The end of an outdoor gear housing needs a cover that keeps grease in and water out to IP66. The housing's end face, the datum, is 60 mm across, with a 37 mm bore, whose mouth tapers from 38.8 mm over the first 2.5 mm to let an O-ring in, and three M4 threads on a 24.5 mm radius. A 25 x 37 x 7 ball bearing sits in that bore with its outer face 10 mm below the datum. Its outer ring is free to slide and must be stopped after 0.3 mm, against a thrust of about 200 N; its inner ring and the shaft end, level with it, must turn freely. There are two housings to a monitor, so 300 covers a year.

One turned piece can close the housing, seal it and stop the bearing. A sawn disc of 6061 is enough for 200 N, and it is painted with the housing.

The spigot is 36.94 mm across and reaches 9.7 mm into the bore, which leaves the 0.3 mm of play before the outer ring. Its end is recessed 1.7 mm deep and 31 mm across, so only the outer ring can touch it and the turning parts run clear.

An O-ring of 3 mm cord lies in a groove round the spigot, 32 mm at its floor. In the 37 mm bore it is squeezed to 2.5 mm. A seal on the spigot does not depend on how hard the screws are tightened, as a flat gasket would.

The flange matches the 60 mm housing and is 5 mm thick, with three 4.5 mm holes drilled in a jig.

The part in build123d (millimetres):

```python
"""Nose cap. The housing's end face is at z = 160, and the spigot points to -z, into the bore."""

import math
from collections import namedtuple
from build123d import *

Z = Vector(0, 0, 1)
CLEAR = {3: 3.4, 4: 4.5, 5: 5.5, 6: 6.6, 8: 9, 10: 11, 12: 13.5, 16: 18}
EASE = 0.5  # lead-in chamfers
END_PLAY = 0.3
GROOVE_W = 4.15
GROOVE_DEEP = 2.5
Holes = namedtuple("Holes", "points along d depth kind thread pitch head sink", defaults=("clear", 0, 0, 0, 0))


def clear(points, along, size, depth, head=0, sink=0):
    """Through holes for screws of that size, with a counterbore of diameter head."""
    return Holes(points, along, CLEAR[size], depth, head=head, sink=sink)


def polar(r, angle):
    return r * math.cos(math.radians(angle)), r * math.sin(math.radians(angle))


def circle_of(r, count, z, first=45, plane=Plane.XY):
    return [plane.from_local_coords((*polar(r, first + 360 * k / count), z)) for k in range(count)]


def steps(z, *lengths):
    """One side of a turned piece as (r, z), from z on: each length is (diameter, end) or (diameter, diameter at its end, end)."""
    line = []
    for *ds, end in lengths:
        line += [p for p in ((ds[0] / 2, z), (ds[-1] / 2, end)) if not line or p != line[-1]]
        z = end
    return line


def eased(outside, inside=None, by=EASE):
    """The closed section of a turned piece, with a chamfer on each square edge."""
    line = outside + (inside or [(0, outside[0][1]), (0, outside[-1][1])])[::-1]
    section = []
    for a, p, b in zip(line[-1:] + line, line, line[1:] + line[:1]):
        u, v = Vector(*p) - Vector(*a), Vector(*b) - Vector(*p)
        if p[0] and u.normalized().cross(v.normalized()).Z > 0.99 and min(u.length, v.length) > 1.5 * by:
            section += [(round(q.X, 3), round(q.Y, 3)) for q in (Vector(*p) - u.normalized() * by, Vector(*p) + v.normalized() * by)]
        else:
            section.append(p)
    return section


NOSE_R = 30
NOSE_Z = 160
NOSE_BEARING = (25, 37, 7)
NOSE_BEARING_Z = 143
NOSE_SPIGOT, NOSE_RECESS = NOSE_BEARING_Z + NOSE_BEARING[2] + END_PLAY, NOSE_Z - 8
NOSE_CAP = eased(steps(NOSE_SPIGOT, (NOSE_BEARING[1] - 0.06, NOSE_Z), (2 * NOSE_R, NOSE_Z + 5)), steps(NOSE_SPIGOT, (31, NOSE_RECESS), (0, NOSE_Z + 5)))
NOSE_GROOVES = [(NOSE_BEARING[1], NOSE_Z - 4.5)]
NOSE_HOLES = clear(circle_of(24.5, 3, NOSE_Z + 5, 0), -Z, 4, 5)


def spin(section, plane=Plane.XY, mode=Mode.ADD):
    """Revolves a section of (r, z) about the plane's z."""
    with BuildSketch(Plane(plane.origin, plane.x_dir, -plane.y_dir)) as sketch:
        Polygon(*section, align=None)
    revolve(sketch.sketch, Axis(plane.origin, plane.z_dir), mode=mode)


def groove_section(d, z):
    return [(d / 2 - GROOVE_DEEP, z - GROOVE_W / 2), (d / 2 + 1, z - GROOVE_W / 2), (d / 2 + 1, z + GROOVE_W / 2), (d / 2 - GROOVE_DEEP, z + GROOVE_W / 2)]


def grooves(places):
    for d, z in places:
        spin(groove_section(d, z), mode=Mode.SUBTRACT)


def tap_drill(holes):
    return round(holes.d - holes.pitch + 0.001, 1) if holes.d > 2.5 else holes.d - holes.pitch


def hole_section(h):
    r, tip = h.d / 2, math.tan(math.radians(20))
    if h.kind == "seat":
        return [(r + EASE, 0), (r, EASE), (r, h.depth), (0, h.depth)]
    if h.kind == "seal":
        return [(h.head / 2, 0), (r, h.sink), (r, h.depth), (0, h.depth)]
    if h.kind == "tapped":
        core = tap_drill(h) / 2
        return [(r, 0), (r, h.thread), (core, h.thread), (core, h.depth), (0, h.depth + core * tip)]
    if h.kind == "reamed":
        return [(r, 0), (r, h.depth), (r - 0.1, h.depth), (r - 0.1, h.depth + 1), (0, h.depth + 1 + (r - 0.1) * tip)]
    if h.kind == "reamed flat":
        return [(r, 0), (r, h.depth - EASE), (r - 0.25, h.depth - EASE), (r - 0.25, h.depth), (0, h.depth)]
    mouth = [(h.head / 2, 0), (h.head / 2, h.sink), (r, h.sink)] if h.head else [(r, 0)]
    return mouth + [(r, h.depth), (0, h.depth)]


def bore(*sets):
    """Takes the holes out of the piece."""
    for h in sets:
        face = Face(Wire.make_polygon([(r, 0, z) for r, z in [(0, 0)] + hole_section(h)]))
        tool = Solid.revolve(face, 360, Axis.Z)
        add([tool.moved(Plane(p, z_dir=h.along).location) for p in h.points], mode=Mode.SUBTRACT)


def turned(section, groove_places=(), *holes):
    with BuildPart() as piece:
        spin(section)
        grooves(groove_places)
        bore(*holes)
    return piece.part


result = turned(NOSE_CAP, NOSE_GROOVES, NOSE_HOLES)
```
